- Links a hand-operated spindle to a push rod. The spindle carries two parallel cheeks; the rod runs behind them, not between.
- From the rod's rear face, forward: rod 0 to 5, with a bronze bush for a 10 mm journal; cheeks 18 to 23 and 36 to 41, each with a 12 mm hole.
- The pin stands 49 from the spindle's axis, and the rod's line passes at least 33 from it. The hardest pull on the lever puts 90 N m on the spindle.
- The cheeks must stay 13 apart here, and the rod must come off for service.
- Greased, indoors, -25 to 40 °C.
- 5,000 a year.

The rod hangs outside the cheeks, so the pin works in bending. The load is at most 90/0.033 = 2.73 kN, acting 15.5 mm from the near cheek. On a diameter of 11.92 mm that makes 2,730 × 15.5/166 = 255 MPa. Quenched and tempered 42CrMo4 carries this easily, and zinc protects it.

It is turned from bar in steps. Two seats of 11.92 mm fit the cheeks' holes. Between them a 15 mm shoulder, 13 mm long, spaces the cheeks and traps the pin, so it needs no fixing of its own.

At the rear a 10 mm journal takes the rod's bush. The step up to 11.92 mm stops the rod in front, and a clip in an 8 mm groove holds it behind, with 0.2 mm of play on either side. The groove lies beyond the loaded length, so it does not weaken the pin.

The part in OpenSCAD (millimetres):

```openscad
// Crank pin. z runs forward; the rod's rear face lies at z = 15.

$fn = 96;

SLIP = 0.08;
LEVER_T = 5;
ROD_LAYER = 15;
CHEEK_LAYERS = [33, 51];
PIN_D = 10;
EYE_D = 12;

ROD_CLIP = ROD_LAYER - 1.2;
ROD_PIN_END = ROD_LAYER - 2.7;
ROD_JOURNAL = [
    [PIN_D, ROD_CLIP - 0.05],
    [8, ROD_LAYER - 0.2],
    [PIN_D, ROD_LAYER + LEVER_T + 0.2]
];
start = ROD_PIN_END;
steps = concat(ROD_JOURNAL, [
    [EYE_D - SLIP, CHEEK_LAYERS[0] + LEVER_T],
    [15, CHEEK_LAYERS[1]],
    [EYE_D - SLIP, CHEEK_LAYERS[1] + LEVER_T]
]);
edge = 0.5;

// A stepped round along z with chamfered ends; each step is [diameter, the z at which it ends].
module turned(start, steps, edge = 0.5) {
    n = len(steps);
    first = steps[0][0] / 2;
    last = steps[n - 1][0] / 2;
    z = steps[n - 1][1];
    shoulders = [
        for (k = [0 : n - 2])
            each [[steps[k][0] / 2, steps[k][1]], [steps[k + 1][0] / 2, steps[k][1]]]
    ];

    rotate_extrude()
        polygon(concat(
            [[0, start], [first - edge, start], [first, start + edge]],
            shoulders,
            [[last, z - edge], [last - edge, z], [0, z]]
        ));
}

turned(start, steps, edge);
```
